The claw of a small robot arm hangs on this bracket and must come off quickly. Datum: wrist pivot, x forward, z up, y left. The forearm's fork holds the pivot on an M4 screw, with inner faces at y = ±4.8, and swings from 68 degrees below level to 24 above.

A levelling rod pulls with about 12 N on an M4 screw at x = 28, z = 28; its face is at y = -10. The claw drops on from above, its back face at x = 35.1. Its dovetail groove is 3.5 mm deep, tapers to 10.2 mm wide at the mouth and 14.3 at the bottom, and has a roof at z = 14. A lock screw presses at z = 11.5. Claw and piece load this seat with about 0.1 N m. The claw's lead should be able to pass through above z = 16. 300 a year.

Three joints meet here: a tongue for the fork, an eye for the rod and a rail for the claw. One PLA print holds them true to each other. It stands upright on the bed, so tongue and dovetail come out clean.

The tongue is 9 mm thick, 0.3 mm clear of the fork on each side, and widens to a body of 18.8 mm ahead of the fork. The rail rises from z = -4.7 to 14. Its flat top carries the claw's weight, so the load keeps the claw seated, and its flanks resist the 0.1 N m.

At the rod's pivot the nut is sunk into the left side, and the bore is still 13.4 mm long, which steadies a rod that pulls from one side only. An 8 mm wide passage above the claw's block takes the lead. The pivots are reamed to 4.03 mm.

CAD program (FreeCAD, mm):

```python
"""Wrist bracket."""

import math
import FreeCAD as App
import Part
from FreeCAD import Vector

TOP = (28, 28)  # eye for the levelling rod, x and z from the wrist's pivot
PIVOT_BORE = 4.03
LEAD_IN = 0.4
NUT_PLAY = 0.25  # across the flats of a pocket
NUT = {3: (5.5, 2.4, 4), 4: (7, 3.2, 5), 6: (10, 5.2, 7)}
TONGUE_HALF = 4.5
BRACKET_HALF, BRACKET_FRONT, BRACKET_BOTTOM = 9.4, 35, -4.7
BRACKET_NUT_Y = BRACKET_HALF - NUT[4][2] - 0.4 if False else BRACKET_HALF - NUT[4][2] - 0.4
RAIL_DEPTH, RAIL_ROOT, RAIL_CREST, RAIL_TOP = 3.5, 5, 7, 14  # dovetail of the quick release
BLOCK_TOP = 16


def spot(radius, degrees, about=(0, 0)):
    return about[0] + radius * math.cos(math.radians(degrees)), about[1] + radius * math.sin(math.radians(degrees))


def contour(circles):
    """The face that a taut band makes round circles (x, y, r), taken anticlockwise; r = 0 is a corner, r < 0 a hollow."""
    spans = []
    for (ax, ay, ar), (bx, by, br) in zip(circles, circles[1:] + circles[:1]):
        out = math.degrees(math.atan2(by - ay, bx - ax) - math.acos((ar - br) / math.hypot(bx - ax, by - ay)))
        spans.append((spot(ar, out, (ax, ay)), spot(br, out, (bx, by)), out))
    edges = []
    for (x, y, r), (_, arrive, before), (leave, reach, after) in zip(circles, spans[-1:] + spans, spans):
        if r:
            sweep = (after - before) % 360 if r > 0 else -((before - after) % 360)
            middle = spot(r, before + sweep / 2, (x, y))
            edges.append(Part.Arc(Vector(*arrive, 0), Vector(*middle, 0), Vector(*leave, 0)).toShape())
        edges.append(Part.LineSegment(Vector(*leave, 0), Vector(*reach, 0)).toShape())
    return Part.Face(Part.Wire(edges))


def corners(*points):
    """A polygon's face."""
    return Part.Face(Part.makePolygon([Vector(x, y, 0) for x, y in points + points[:1]]))


def hexagon(flats):
    return corners(*[spot(flats / math.sqrt(3), 60 * k) for k in range(6)])


def pocket(d):
    return hexagon(NUT[d][0] + NUT_PLAY)


def across(face, y0, y1, at=(0, 0)):
    """Extrudes an outline in x and z from y0 to y1."""
    standing = face.rotated(Vector(0, 0, 0), Vector(1, 0, 0), 90)
    return standing.translated(Vector(at[0], y0, at[1])).extrude(Vector(0, y1 - y0, 0))


def upright(face, z0, z1):
    """Extrudes an outline in x and y from z0 to z1."""
    return face.translated(Vector(0, 0, z0)).extrude(Vector(0, 0, z1 - z0))


def bore(at, y0, y1):
    """A pivot's bore from y0 to y1, with a lead-in at each mouth."""
    r = PIVOT_BORE / 2
    x, z = at
    along = Vector(0, 1, 0)
    shaft = Part.makeCylinder(r, y1 - y0 - 2 * LEAD_IN, Vector(x, y0 + LEAD_IN, z), along)
    return shaft.fuse([
        Part.makeCone(r + LEAD_IN, r, LEAD_IN, Vector(x, y0, z), along),
        Part.makeCone(r, r + LEAD_IN, LEAD_IN, Vector(x, y1 - LEAD_IN, z), along),
    ])


def dovetail():
    back, front = BRACKET_FRONT - 0.01, BRACKET_FRONT + RAIL_DEPTH
    return corners((back, -RAIL_ROOT), (front, -RAIL_CREST), (front, RAIL_CREST), (back, RAIL_ROOT))


bracket = across(contour([(0, 0, -BRACKET_BOTTOM), (BRACKET_FRONT, BRACKET_BOTTOM, 0), (TOP[0], TOP[1], BRACKET_FRONT - TOP[0]), (-4.5, 26.6, -22)]), -BRACKET_HALF, BRACKET_HALF)
bracket = bracket.makeFillet(0.8, [e for e in bracket.Edges if abs(e.CenterOfMass.y) > BRACKET_HALF - 0.01])
for hand in (1, -1):
    bracket = bracket.cut(upright(corners((-10, hand * TONGUE_HALF), (11, hand * TONGUE_HALF), (21, hand * BRACKET_HALF), (21, hand * 12), (-10, hand * 12)), -10, 40))
bracket = bracket.fuse(upright(dovetail(), BRACKET_BOTTOM, RAIL_TOP)).removeSplitter()
rail_edges = [
    e for e in bracket.Edges
    if all(abs(v.Z - RAIL_TOP) < 0.01 for v in e.Vertexes) and e.CenterOfMass.x > BRACKET_FRONT + 1
]
bracket = bracket.makeChamfer(LEAD_IN, rail_edges)
# wire passage
sill = BLOCK_TOP + 0.5
bracket = bracket.cut(across(corners((8, sill), (40, sill), (40, 23.5), (20, 23.5), (17, 26), (8, 26)), -TONGUE_HALF + 0.5, TONGUE_HALF - 0.5))
bracket = bracket.cut(across(pocket(4), BRACKET_NUT_Y, BRACKET_HALF, TOP))
bracket = bracket.cut(bore((0, 0), -TONGUE_HALF, TONGUE_HALF))
bracket = bracket.cut(bore(TOP, -BRACKET_HALF, BRACKET_NUT_Y))

result = bracket.removeSplitter()
Part.show(result)
```
